This plate closes the stern of a survey catamaran's port hull. It is the aftmost plate there, so it may be knocked against a jetty.

Seen from the hull top and centreline, the shell that it closes has these inside faces:
- sides at ±78.8 mm, down to 170 mm;
- from there, bilges sloping in to a flat floor at ±74.5 mm, 178.8 mm down.

The sides are 1 mm thick and the floor and bilges 1.2 mm, with 2 mm inside bend radii. All end square against your plate, as does the top.

One 6 mm thruster cable leaves here through an M12 gland. Its 17 mm nut is fitted by hand through a hatch opening that starts about 24 mm ahead of the stern. The water stands 130 mm below the hull top at rest, and about 67 mm below it with the winch fully loaded. If the line snags, the winch pulls harder until its clutch slips, and the water at the stern rises to 14 mm below the hull top. Five a year.

The plate has to cover the shell's end and bring one cable out above the water. I laser it flat from 5052 aluminium, which welds to a shell of the same kind.

Its outline is the inside section grown by 1.2 mm, 160 mm wide and 180 mm deep. It therefore covers the edges of the skins instead of dropping in between them, and the whole seam can be welded from outside. The lower corners are rounded to 3.2 mm to follow the outside of the folded floor.

The thickness is 1.5 mm, more than the skins, because the plate has no fold of its own and may be knocked.

The gland's hole is 12.4 mm, 26 mm below the top and 15 mm to starboard of the middle. That is about 40 mm above the water with the winch fully loaded, and within reach of a hand through the hatch. With the line snagged it doesn't stay dry: the whole hole is then under water, its middle by 12 mm. Moving it up can't cure that, as the nut needs room under the top. The gland must therefore be a watertight one, rated for immersion, with a sealing ring between its flange and the plate.

CAD program (CadQuery, mm):

```python
"""Port transom."""

from math import atan2, pi, tan
import cadquery as cq

HULL_WIDTH = 160
SIDE_DEPTH = 100
HULL_DEPTH, FLOOR_WIDTH = 180, 80  # the floor as it starts at the bow seam
STERN_CHINE = 170  # the chine falls toward the transom and the floor widens with it, for buoyancy under the line
SKIN, SIDE_SKIN, END_PLATE, BEND_R = 1.2, 1, 1.5, 2
BOW_SEAM = 775
GLAND_HOLE, TRANSOM_GLAND = 12.4, (-15, -26)  # for M12 glands
CLINCH_HOLE = {4: 5.4, 5: 6.4}
INNER_HALF, INNER_DEPTH, FLOOR_HALF = HULL_WIDTH / 2 - SKIN, HULL_DEPTH - SKIN, FLOOR_WIDTH / 2
CHINE_ANGLE = atan2(INNER_HALF - FLOOR_HALF, INNER_DEPTH - SIDE_DEPTH)
SHELL_END = BOW_SEAM - SIDE_SKIN
FLOOR_FLARE = atan2((STERN_CHINE - SIDE_DEPTH) * tan(CHINE_ANGLE), SHELL_END - END_PLATE)


def chine_depth(x):
    return STERN_CHINE + (SIDE_DEPTH - STERN_CHINE) * (x - END_PLATE) / (SHELL_END - END_PLATE)


def floor_half(x):
    return FLOOR_HALF + (SHELL_END - x) * tan(FLOOR_FLARE)


def hull_section(x, grow):
    """The corners of the inside of the skin at x, grown outward."""
    half, chine = INNER_HALF + grow, -chine_depth(x) - grow * tan(CHINE_ANGLE / 2)
    floor, keel = floor_half(x) + grow * tan(pi / 4 - CHINE_ANGLE / 2), -INNER_DEPTH - grow
    return [(-half, 0), (-half, chine), (-floor, keel), (floor, keel), (half, chine), (half, 0)]


mast_holes = ()

transom = (
    cq.Workplane("XY")
    .polyline(hull_section(END_PLATE, SKIN))
    .close()
    .extrude(END_PLATE)
    .edges("|Z and (not >Y)")
    .fillet(BEND_R + SKIN)
    .faces(">Z")
    .workplane(origin=(0, 0, 0))
    .pushPoints([TRANSOM_GLAND])
    .hole(GLAND_HOLE)
)
if mast_holes:
    transom = transom.faces(">Z").workplane(origin=(0, 0, 0)).pushPoints(mast_holes).hole(CLINCH_HOLE[4])

result = transom
```
